A robot's wrist bends in a fork, and this part is one cheek, the bridge and the nose of it. From the wrist centre, x points forward and y along the bend axis. At y = −92 a trunnion seats with a 40 mm spigot, a 72 mm head and ten M4 screws on 58 mm. At y = 68 a flat case, the other cheek, is fixed near x = 95 and brings in up to 137 N m. At x = 122 a reducer seats with a 70 mm spigot and twelve M4 screws on 83.5 mm. A shaft parallel to y at x = 80 runs in bearings of 26 mm (y = 22 to 30) and 30 mm (from y = 62), with 25 mm mitre gears in oil. The wrist body fills a 60 mm radius round the axis, from y = −58, and its neck is 39 mm half high at x = −70 and 49 at −100; the fork must swing 130° past it. In the bridge's front, at x = 112 and y = 54, a 6 mm pin is pressed in 12 mm deep; it keeps the stator of the hand's slip ring from turning. To set the hand's zero, a gauge stands on two 4 mm pins, one on top of the nose at x = 116, the other on top of the cheek at x = 0, y = −77. Quantity: 500 a year.

Because the second cheek is a separate case, this part is open on one side, and the shaft can be loaded there with its gear; the reducer brings the other gear in from the front. I sand cast it in A356 without a core: the oil chamber is nothing but the bores for reducer, bearings and gears, which have to be machined anyway.

The cheek is 31 mm thick and the bridge 33. On the bridge's inside, two slopes run from 19 mm off the middle plane to 46, so that the neck passes at 130°; each has a thread for a stop buffer.

The joint to the case carries the whole bending torque. Four M5 screws clamp it, but two 6 mm dowels 42 mm apart take the load: 137 / 0.042 = 3.3 kN each. Sunk 8 mm deep, each presses on the aluminium with 68 MPa. They must share that load, so both pieces are reamed together and stay a pair.

Filler and drain ports, M8 × 1, lie above and below.

The part in FreeCAD (millimetres):

```python
"""Tilt housing."""

import math
import FreeCAD as App
import Part
from FreeCAD import Vector

PITCH = {3: 0.5, 4: 0.7, 5: 0.8, 6: 1, 8: 1.25, 10: 1.5, 12: 1.75}
WAYS = {"+X": Vector(1, 0, 0), "+Y": Vector(0, 1, 0), "-Y": Vector(0, -1, 0), "+Z": Vector(0, 0, 1)}
DRAFT = 1.5
LEAD_IN = 0.5
DRILL_POINT = 1 / math.tan(math.radians(118 / 2))


def polar(radius, angle, x=0, y=0):
    return x + radius * math.cos(math.radians(angle)), y + radius * math.sin(math.radians(angle))


def ring(pcd, count, start=0):
    return tuple(polar(pcd / 2, start + 360 * k / count) for k in range(count))


NOSE_SHAFT_X = 80
NOSE_BEARINGS = (22, 62)
CHEEK_R, CHEEK_OUT, CHEEK_IN, CHEEK_EDGE = 58, -97, -66, 9
BRIDGE_IN, BRIDGE_OUT, NOSE_R, NOSE_BOSS_R = 79, 112, 46, 18
BRIDGE_RELIEF = (75, 19), (110, 46)  # clears the wrist body's neck at 130 degrees by both castings' tolerance
BRIDGE_SLOPE = Vector(35, 0, 27).normalize()
CASE_Y = 68
SEAT_6 = 122
TRUNNION_Y = -92
BRIDGE_SCREWS = (87, -21), (87, 21), (101, -11), (101, 11)
BRIDGE_DOWELS = (97, -21), (97, 21)  # tight in belt case and tilt housing; they carry the bending torque


def spun(corners, origin, way):
    """Revolves corners (radius, height) about an axis through origin."""
    points = [Vector(r, 0, z) for r, z in corners]
    solid = Part.Face(Part.makePolygon(points + points[:1])).revolve(Vector(0, 0, 0), Vector(0, 0, 1), 360)
    solid.Placement = App.Placement(origin, App.Rotation(Vector(0, 0, 1), way))
    return solid


def closed(corners):
    return (0, corners[0][1]), *corners, (0, corners[-1][1])


def drill(part, spots, way, d, depth, kind, pitch=0, pointed=False):
    """Equal holes into a face that looks that way: "tap", "ream", "mill", or "bore" for a seat with a lead-in."""
    r = d / 2
    corners = [(r, 0), (r, -depth)]
    if kind == "bore":
        corners[:1] = (r + LEAD_IN, 0), (r, -LEAD_IN)
    if kind == "tap":
        pitch = pitch or PITCH[d]
        core = r - pitch / 2
        corners += (core, -depth), (core, -depth - 2 * pitch)
    if kind == "ream":
        corners += (r - 0.1, -depth), (r - 0.1, -depth - 0.5)
    floor_r, floor = corners[-1]
    corners = [(0, 0), *corners, (0, floor - DRILL_POINT * floor_r * pointed)]
    if not pointed:
        corners[-1] = (0, floor)
    for spot in spots:
        part = part.cut(spun(corners, spot, way))
    return part


def plan(z):
    """The drafted outline of cheek and bridge at height z."""
    inset = z * math.tan(math.radians(DRAFT))
    left, end = -CHEEK_R - 10 + inset, CASE_Y + 5 - inset
    x_out, y_out = BRIDGE_OUT - inset, CHEEK_OUT + inset
    x_in, y_in = BRIDGE_IN + inset, CHEEK_IN - inset
    outer_x, outer_y = BRIDGE_OUT - 78, CHEEK_OUT + 78
    inner_x, inner_y = BRIDGE_IN - 45, CHEEK_IN + 45
    a = Vector(left, y_out, z)
    b = Vector(outer_x, y_out, z)
    c = Vector(x_out, outer_y, z)
    d = Vector(x_out, end, z)
    e = Vector(x_in, end, z)
    f = Vector(x_in, inner_y, z)
    g = Vector(inner_x, y_in, z)
    h = Vector(left, y_in, z)
    outer_mid = Vector(*polar(78 - inset, -45, outer_x, outer_y), z)
    inner_mid = Vector(*polar(45 + inset, -45, inner_x, inner_y), z)
    curves = [
        Part.LineSegment(a, b),
        Part.Arc(b, outer_mid, c),
        Part.LineSegment(c, d),
        Part.LineSegment(d, e),
        Part.LineSegment(e, f),
        Part.Arc(f, inner_mid, g),
        Part.LineSegment(g, h),
        Part.LineSegment(h, a),
    ]
    return Part.Wire([curve.toShape() for curve in curves])


def is_outer(edge):
    """The upper outside edges of cheek and bridge."""
    middle = (edge.FirstParameter + edge.LastParameter) / 2
    p, along = edge.valueAt(middle), edge.tangentAt(middle)
    if p.z <= 1 or p.y >= CASE_Y or abs(along.z) >= 0.95:
        return False
    return p.x > BRIDGE_OUT - 5 or (p.y < CHEEK_IN - 3 and abs(along.y) < 0.95)


def tilt_housing_body():
    (x0, z0), (x1, z1) = BRIDGE_RELIEF
    tilt = Part.makeLoft([plan(0), plan(CHEEK_R + 2)], True, True)

    # side view: round cheek, sloping bridge
    rear, crown, top, front = [Vector(x, -120, z) for x, z in (
        (-CHEEK_R, 0), polar(CHEEK_R, 132.5), polar(CHEEK_R, 85), polar(130, -5, *polar(CHEEK_R, 85)))]
    foot = Vector(135, -120, 0)
    side = Part.Wire([
        Part.Arc(rear, crown, top).toShape(),
        Part.LineSegment(top, front).toShape(),
        Part.LineSegment(front, foot).toShape(),
        Part.LineSegment(foot, rear).toShape(),
    ])
    tilt = tilt.common(Part.Face(side).extrude(Vector(0, 240, 0))).removeSplitter()
    tilt = tilt.makeFillet(CHEEK_EDGE, [e for e in tilt.Edges if is_outer(e)])

    relief = (x0 - 30, z0), (x0, z0), (x1, z1), (x1 + 15, z1 + 12), (x0 - 30, z1 + 12)
    sections = []
    for dx, y, dz in ((-60, CHEEK_IN - 2, 34), (0, -42, 0), (0, CASE_Y + 10, 0)):
        points = [Vector(x + dx, y, z + dz) for x, z in relief]
        sections.append(Part.makePolygon(points + points[:1]))
    tilt = tilt.cut(Part.makeLoft(sections, True, True))

    hub = Part.makeCone(51, 46, 10, Vector(0, CHEEK_IN - 3, 0), WAYS["+Y"])
    points = [Vector(-60, y, z) for y, z in (
        (CHEEK_IN - 4, 0), (CHEEK_IN + 5.5, 0), (CHEEK_IN + 4, 55), (CHEEK_IN - 4, 55))]
    hub = hub.common(Part.Face(Part.makePolygon(points + points[:1])).extrude(Vector(120, 0, 0)))
    tilt = tilt.fuse(hub).removeSplitter()
    tilt = tilt.fuse(tilt.mirror(Vector(0, 0, 0), Vector(0, 0, 1))).removeSplitter()

    nose = spun(closed(((NOSE_R - 8, x1 - 6), (NOSE_R, x1 + 2), (NOSE_R, SEAT_6))), Vector(0, 0, 0), WAYS["+X"])
    tilt = tilt.fuse(nose).removeSplitter()
    boss = spun(closed(((NOSE_BOSS_R - 8, -26), (NOSE_BOSS_R, -18), (NOSE_BOSS_R, CASE_Y + 5))),
                Vector(NOSE_SHAFT_X, 0, 0), WAYS["+Y"])
    tilt = tilt.fuse(boss).removeSplitter()
    return tilt.cut(Part.makeBox(400, 50, 400, Vector(-200, CASE_Y, -200)))


tilt = tilt_housing_body()

# nose seats
tilt = drill(tilt, [Vector(SEAT_6, 0, 0)], WAYS["+X"], 70, 19, "bore")
tilt = drill(tilt, [Vector(SEAT_6 - 19, 0, 0)], WAYS["+X"], 30, 23, "bore")

# the outer bearing is shut in between its shoulder and the belt case
for y, d, depth, kind in (
        (CASE_Y, 29.99, CASE_Y - NOSE_BEARINGS[1], "bore"), (NOSE_BEARINGS[1], 27, 31, "mill"), (31, 25.99, 45, "bore")):
    tilt = drill(tilt, [Vector(NOSE_SHAFT_X, y, 0)], WAYS["+Y"], d, depth, kind)

# cheek seats
tilt = drill(tilt, [Vector(0, CHEEK_OUT, 0)], WAYS["-Y"], 74, 5, "bore")
tilt = drill(tilt, [Vector(0, TRUNNION_Y, 0)], WAYS["-Y"], 40, 32, "bore")

# screws and dowels
tilt = drill(tilt, [Vector(SEAT_6, -y, x) for x, y in ring(83.5, 12, 15)], WAYS["+X"], 4, 9, "tap")
tilt = drill(tilt, [Vector(x, TRUNNION_Y, y) for x, y in ring(58, 10, 90)], WAYS["-Y"], 4, 9, "tap")
tilt = drill(tilt, [Vector(x, CASE_Y, -y) for x, y in BRIDGE_SCREWS], WAYS["+Y"], 5, 13, "tap")
tilt = drill(tilt, [Vector(x, CASE_Y, -y) for x, y in BRIDGE_DOWELS], WAYS["+Y"], 6, 8, "ream")

# a buffer on each slope meets the neck; beside it is a port
for along, y, d, depth, pitch in ((19, 0, 4, 7, 0), (13, 11, 8, 24, 1)):
    for side in (1, -1):
        spot = Vector(BRIDGE_RELIEF[0][0] + along * BRIDGE_SLOPE.x, y, side * (BRIDGE_RELIEF[0][1] + along * BRIDGE_SLOPE.z))
        tilt = drill(tilt, [spot], Vector(-BRIDGE_SLOPE.z, 0, side * BRIDGE_SLOPE.x), d, depth, "tap", pitch)

# stay pin and gauge holes, begun 1 mm over their faces
tilt = drill(tilt, [Vector(BRIDGE_OUT + 1, 54, 0)], WAYS["+X"], 6, 12 + 1, "ream")
tilt = drill(tilt, [Vector(SEAT_6 - 6, 0, NOSE_R + 1), Vector(0, -77, CHEEK_R + 1)], WAYS["+Z"], 4, 8 + 1, "ream", pointed=True)

result = tilt.removeSplitter()
Part.show(result)
```
